A tube rack for a -86 °C freezer needs 4,500 level panels a year, three to a rack: two carry a sliding drawer each, and the third is turned over to close the top. The drawer is 135 mm wide, and this part must also guide it sideways with about 1 mm of play a side for frost. Measured from the panel's front edge, a 25 mm wide upright stands against each side at 0 to 25 mm, and the flanges of a back panel lap the outsides from 402 mm on; the inner faces of both are 138.4 mm apart. The panel has to end at 415 mm, clear of the back's folds. A full drawer weighs 29 N, and when it is drawn out 300 mm the front edge carries about 52 N. Hands touch the exposed corners, and the rack is washed with detergent.

One channel does all three jobs: floor, side guide and, turned over, lid. I laser-cut it from 0.6 mm stainless 304 and fold both long edges on the press brake, with an inside radius of one thickness. The steel stands the washing without a coat, and the folds stiffen a sheet that would be limp when flat.

The outside width is 138.4 mm, to meet the uprights and the back. That leaves 137.2 mm between the flanges, or 1.1 mm a side for the drawer. The flanges stand 13.5 mm high, enough for spot welds, which want a lap of about 12 mm. Two welds 14 mm apart join each upright, and their electrodes leave shallow 3 mm dents inside the flanges. The length is 415 mm as asked. The flanges' four free corners are rounded to 1.5 mm for the hands.

CAD program (FreeCAD, mm):

```python
"""Shelf. Bottom, middle and, turned over, the top."""

import FreeCAD as App
import Part
from FreeCAD import Vector

T = 0.8
PANEL_T = 0.6
LENGTH, WIDTH = 417, 140
INNER_W = WIDTH - 2 * T  # between the uprights
RUN = LENGTH - 2  # ends clear of the back's folds
SHELF_FLANGE = 13.5
UPRIGHT_W = 25
CORNER_R = 1.5  # on corners that a hand meets
SPOT_D, SPOT_DEPTH = 3, 0.05
SPOT_PITCH = 14
SHELF_SPOTS = [(UPRIGHT_W / 2 + side * SPOT_PITCH / 2, SHELF_FLANGE / 2) for side in (-1, 1)]


def block(inset, radius):
    """Box inset from the channel's outside, its long bottom edges rounded."""
    width = INNER_W - 2 * inset
    box = Part.makeBox(RUN, width, SHELF_FLANGE - inset, Vector(0, -width / 2, inset))
    edges = [e for e in box.Edges if e.Length > WIDTH and e.CenterOfMass.z < inset + 0.01]
    return box.makeFillet(radius, edges)


# The bends' middle line has a radius of 1.5 * PANEL_T
shelf = block(0, 2 * PANEL_T).cut(block(PANEL_T, PANEL_T))

corners = [
    e for e in shelf.Edges
    if e.CenterOfMass.z > SHELF_FLANGE - 0.01 and e.Length < 2 * PANEL_T
]
shelf = shelf.makeFillet(CORNER_R, corners)

dents = [
    Part.makeCylinder(
        SPOT_D / 2, SPOT_DEPTH, Vector(x, side * (INNER_W / 2 - PANEL_T), z), Vector(0, side, 0)
    )
    for side in (-1, 1)
    for x, z in SHELF_SPOTS
]

result = shelf.cut(dents)
Part.show(result)
```
